The laminated core of a two-pole motor's rotor is ready, and it now needs its conductors. The core is 105 mm in diameter and 150 long. It has 26 closed slots between 33.5 and 51.5 mm radius, 88 mm² each, twisted by 12° from end to end. The conductors must fill them and be joined at both ends.

At each end there is room inside the stator's winding head, which begins at 54 mm radius and reaches 36 mm past the core. The shaft has a 46 mm collar, 10 mm long, directly behind the core. At full load the rotor turns at 2,900 rpm against a field of 3,000 and delivers 7.5 kW. The winding heads run hot and would welcome moving air. The finished rotor will be balanced by adding weight. 3,000 a year.

Twisted, closed slots can only be filled with liquid metal, so the cage is cast in the core itself. A356 flows well enough to fill them by gravity. It conducts worse than pure aluminium, which is why the sections are generous. The slip fixes the loss at 7,500 x 0.033 / 0.967 = 260 W.

With 26 bars and two poles, an end ring carries 4.15 times the current of one bar. To match the bars it needs 4.15 x 88 = 365 mm². The rings run from 24 to 52 mm radius and are 16 mm thick, about 440 mm², and they clear the shaft's collar by 1 mm.

Eight vanes on each ring stand 14 mm high and stir the air at the winding heads. That makes 30 mm in all, inside the 36 mm of the heads. Between the vanes, eight 5 mm pegs at 40 mm radius take balancing washers.

CAD program (CadQuery, mm):

```python
"""Rotor cage."""

from math import radians, tan
import cadquery as cq

DRAFT = 2
CORE_L = 150
SLOTS = 30
BARS = 26
BAR = [(33.5, -1.5), (51.5, -3.6), (51.5, 3.6), (33.5, 1.5)]
END_RING, SKEW, WAFTERS, WAFTER_H, PEG_R = 16, 360 / SLOTS, 8, 14, 40


def lean(height, angle=DRAFT):
    return abs(height) * tan(radians(angle))


def outline(points):
    return cq.Sketch().polygon(points + points[:1])


def boss(d, root, tip, angle=DRAFT):
    """A drafted boss or core pin, d across at its tip."""
    return (
        cq.Workplane("XZ")
        .polyline([(0, root), (d / 2 + lean(tip - root, angle), root), (d / 2, tip), (0, tip)])
        .close()
        .revolve(360, (0, 0, 0), (0, 1, 0))
    )


def fin(points, radius, thick, angle=DRAFT):
    """A radial fin with the outline (r, z), its top corners rounded, thinning toward +z."""
    low, high = min(p[1] for p in points) - 1, max(p[1] for p in points) + 1
    tip = thick / 2 - lean(high - low, angle)
    wedge = (
        cq.Workplane("YZ")
        .polyline([(-thick / 2, low), (thick / 2, low), (tip, high), (-tip, high)])
        .close()
        .extrude(100, both=True)
    )
    return (
        cq.Workplane("XZ")
        .placeSketch(outline(points).vertices(">Y").fillet(radius).reset())
        .extrude(thick, both=True)
        .intersect(wedge)
    )


def around(body, count):
    shape = body.val()
    return (
        cq.Workplane("XY")
        .polarArray(0, 0, 360, count)
        .eachpoint(lambda loc: shape.moved(loc))
    )


def rotor_bars():
    """Skewed by one slot of the stator."""
    profile = (
        outline(BAR)
        .vertices("<X").fillet(1).reset()
        .vertices(">X").fillet(2.5).reset()
    )
    bar = cq.Workplane("XY").placeSketch(profile).twistExtrude(CORE_L, SKEW)
    return around(bar, BARS)


def end_ring():
    """With wafters that stir the air at the winding's head, and pegs for balancing washers."""
    root = END_RING - 1
    profile = outline([(24, 0), (52, 0), (51.8, END_RING), (24.8, END_RING)])
    ring = (
        cq.Workplane("XZ")
        .placeSketch(profile.vertices(">Y").fillet(1.5).reset())
        .revolve(360, (0, 0, 0), (0, 1, 0))
    )
    wafter = fin(
        [(29, root), (49, root), (48, END_RING + WAFTER_H), (32, END_RING + WAFTER_H)], 3, 4.6
    )
    peg = (
        boss(5, root, END_RING + 8, 3)
        .translate((PEG_R, 0, 0))
        .rotate((0, 0, 0), (0, 0, 1), 180 / WAFTERS)
    )
    return ring.union(around(wafter, WAFTERS)).union(around(peg, WAFTERS))


end = end_ring()

result = (
    end.mirror("XY")
    .union(end.translate((0, 0, CORE_L)))
    .union(rotor_bars())
)
```
